We need 200 a year of the strip that seals a slotted air cylinder from inside. Heights are from the bore's axis.

- Bore 20 mm, 314 mm long, with a 3.6 mm slot along its top. Pressure 8 bar, with peaks of 16 bar near the ends.
- The piston's lip seals slide along the strip and must close over its edges.
- Between those seals the strip dips 4.3 mm to pass under the piston's yoke, round bends of 125 mm radius that travel with the piston.
- Each end runs through an 18 mm thick cap, in a slit with a flat floor at 9.5 mm. An M4 set screw clamps it 13.5 mm beyond the barrel's end.
- A fitter draws it taut by hand from outside. The unit is 368 mm long, and nothing may stick out of it.

The strip must bend at every stroke and still bridge the slot under pressure. Hard 301 strip does both.

Thickness is a compromise. Lying on the bore over a 4.4 mm span, 0.25 mm sees 0.75 × 1.6 × 4.4² / 0.25² ≈ 370 MPa at 16 bar, while the 125 mm bends cost about 195 MPa. At 0.15 mm the pressure alone would give over 1000 MPa.

It is 6 mm wide underneath and 4.4 mm on top. The bevels between are ground to lie on the round bore, and run out to 0.04 mm edges that the lip seals can close over.

Edges that thin would cut a fitter, so they end inside the caps. Until the caps are on they lie bare, and whoever handles the strip wears cut-resistant gloves. Only a round, blunt tail 4 mm wide stands out to pull on. At 366 mm overall it stays within the unit. The strip is sheared to length, ground and polished.

The part in FreeCAD (millimetres):

```python
"""Inner band, bent as it lies in the cylinder. z = 0 is the barrel's mounting face, 32 mm below the bore's axis; x = 0 is the barrel's middle.
The carriage is the piston and all that moves with it, drawn here at x = -24."""

import FreeCAD as App
import Part
from FreeCAD import Vector
import math

CARRIAGE_X = -24
DECK_Z = 46
AXIS_Z = 32


class Bow:
    def __init__(self, near, far, radius, lift):  # its corners from the carriage's middle, their radius, and how far it leaves the band's level
        self.near, self.far, self.radius, self.lift = near, far, radius, lift


INNER_W, INNER_T, INNER_BOW = 6, 0.25, Bow(12, 37, 125, -4.3)
INNER_TOP_W, INNER_EDGE = 4.4, 0.04  # ground bevels lie on the bore and run out to thin edges, which the seals close over
INNER_L, TAIL_W, TAIL_L, TAIL_TAPER = 366, 4, 10, 5  # the thin edges end inside the caps; a blunt, round tail stands out to draw the band taut by
INNER_Z = AXIS_Z + 9.5


def both_sides(half):
    """The whole of an outline that is symmetric about its second axis."""
    return half + [(-p[0], *p[1:]) for p in reversed(half)]


def bow(start, end, middle, level, b):
    """Corners of a band's line, which leaves its level round the carriage."""
    return [(start, level), (middle - b.far, level), (middle - b.near, level + b.lift),
            (middle + b.near, level + b.lift), (middle + b.far, level), (end, level)]


def rounded_line(points, radius):
    """An open wire through the points, with its corners rounded."""
    edges = []
    start = points[0]
    for before, corner, after in zip(points, points[1:], points[2:]):
        back = (before - corner).normalize()
        ahead = (after - corner).normalize()
        half_angle = back.getAngle(ahead) / 2
        setback = radius / math.tan(half_angle)
        arc_start = corner + back * setback
        arc_middle = corner + (back + ahead).normalize() * (radius / math.sin(half_angle) - radius)
        arc_end = corner + ahead * setback
        edges.append(Part.LineSegment(start, arc_start).toShape())
        edges.append(Part.Arc(arc_start, arc_middle, arc_end).toShape())
        start = arc_end
    edges.append(Part.LineSegment(start, points[-1]).toShape())
    return Part.Wire(edges)


def band(length, half_section, underside, b):
    thickness = half_section[-1][1]
    corners = bow(-length / 2, length / 2, CARRIAGE_X, underside + thickness / 2, b)
    line = rounded_line([Vector(x, 0, z) for x, z in corners], b.radius)
    section = [Vector(-length / 2, y, underside + z) for y, z in both_sides(half_section)]
    return line.makePipeShell([Part.makePolygon(section + section[:1])], True, False)


def inner_band_plan():
    """The inner band from above, with a tail at each end."""
    root = INNER_L / 2 - TAIL_L
    tip = INNER_L / 2
    round_x = tip - TAIL_W / 2
    side = [(root - TAIL_TAPER, INNER_W / 2), (root, TAIL_W / 2), (round_x, TAIL_W / 2)]
    front = [Vector(x, y, 0) for x, y in both_sides([(-x, -y) for x, y in reversed(side)])]
    back = [Vector(x, y, 0) for x, y in both_sides(side[::-1])]
    edges = Part.makePolygon(front).Edges
    edges.append(Part.Arc(front[-1], Vector(tip, 0, 0), back[0]).toShape())
    edges += Part.makePolygon(back).Edges
    edges.append(Part.Arc(back[-1], Vector(-tip, 0, 0), front[0]).toShape())
    return Part.Face(Part.Wire(edges))


# the strip starts 1 mm too long at each end, and the plan trims it to the round tails
strip = band(INNER_L + 2, [(INNER_W / 2, 0), (INNER_W / 2, INNER_EDGE), (INNER_TOP_W / 2, INNER_T)], INNER_Z, INNER_BOW)
strip = strip.common(inner_band_plan().extrude(Vector(0, 0, DECK_Z)))

result = strip.removeSplitter()
Part.show(result)
```
